A video camera lights its caller with two lamps beside the lens. Each lamp is a white and an infrared LED side by side on a board, and each needs an optic that gathers their light forward and closes the hole in the front.

Measure from the board's face, in mm. The LEDs fit in a circle of 4.5 and are under 1.3 high. The housing's inner face is at 2.8, and its hole is 7.2 across. The window's outer face is at 5.5, with a hole of 7.4. The board is screwed on last, from behind, and can hold the optic in. There is room for 9.3 across behind the housing, where a boss for the board's screw stands beside each lamp.

A finger may press on the front. It must pass both visible light and 850 nm. Two per camera makes 120,000 a year.

Both wavelengths have to pass and a finger will press on it, so I choose clear PC: it is tough and passes 850 nm as well as white light. It is moulded in a polished tool and needs no work afterwards.

The body is 7 mm across where it passes the housing and ends 0.1 mm behind the window's face, so it doesn't catch a cloth. A flange of 8.8 mm, 1 mm thick, lies against the housing's inner face, and the foot stands on the board. The optic is trapped between them without glue or a clip. The gate is on the flange, where the housing hides its mark.

Over the LEDs is a pocket about 5 mm wide. Its roof bulges toward them, 1.4 mm above the board in the middle and 1.9 mm at the edge, and so starts to gather the light. One dome across the whole front does the rest, 5.4 mm above the board in the middle and 4.6 mm at the edge. Light that starts 0.7 mm above the middle of the board at 45° leaves through it at about 26°. Flat stepped rings round a small dome wouldn't gather: the same light would leave through them at about 37°.

The model, in CadQuery:

```python
"""LED optic, with one dome across its whole front. The board's face is at z = 12, and z points out of the camera's front."""

import math

import cadquery as cq

FACE_Z = 17.5
WINDOW_T = 1
TAPE_T = 0.2
SEAT_Z = FACE_Z - WINDOW_T - TAPE_T
INNER_Z = SEAT_Z - 1.5  # inside of the front wall
LED_D = 7
LED_BOARD_Z, SMALL_BOARD_T = 11, 1


def rise(x, end_x, end_rise):
    """Height at x of an arc that starts level on the axis and has risen end_rise at end_x."""
    radius = (end_x**2 + end_rise**2) / (2 * end_rise)
    return radius - math.sqrt(radius**2 - x**2)


r, front, foot = LED_D / 2, FACE_Z - 0.1, LED_BOARD_Z + SMALL_BOARD_T
dome_r = r - 0.05
optic = (
    cq.Workplane("XZ")
    .moveTo(0, foot + 1.4)
    .threePointArc((1.15, foot + 1.4 + rise(1.15, 2.3, 0.5)), (2.3, foot + 1.9))
    .lineTo(2.5, foot)
    .lineTo(r + 0.2, foot)
    .lineTo(r + 0.2, INNER_Z - 1)
    .lineTo(r + 0.9, INNER_Z - 1)
    .lineTo(r + 0.9, INNER_Z)
    .lineTo(r, INNER_Z)
    .lineTo(dome_r, front - 0.8)
    .threePointArc((dome_r / 2, front - rise(dome_r / 2, dome_r, 0.8)), (0, front))  # the dome
    .close()
    .revolve(360, (0, 0, 0), (0, 1, 0))
)

result = optic
```
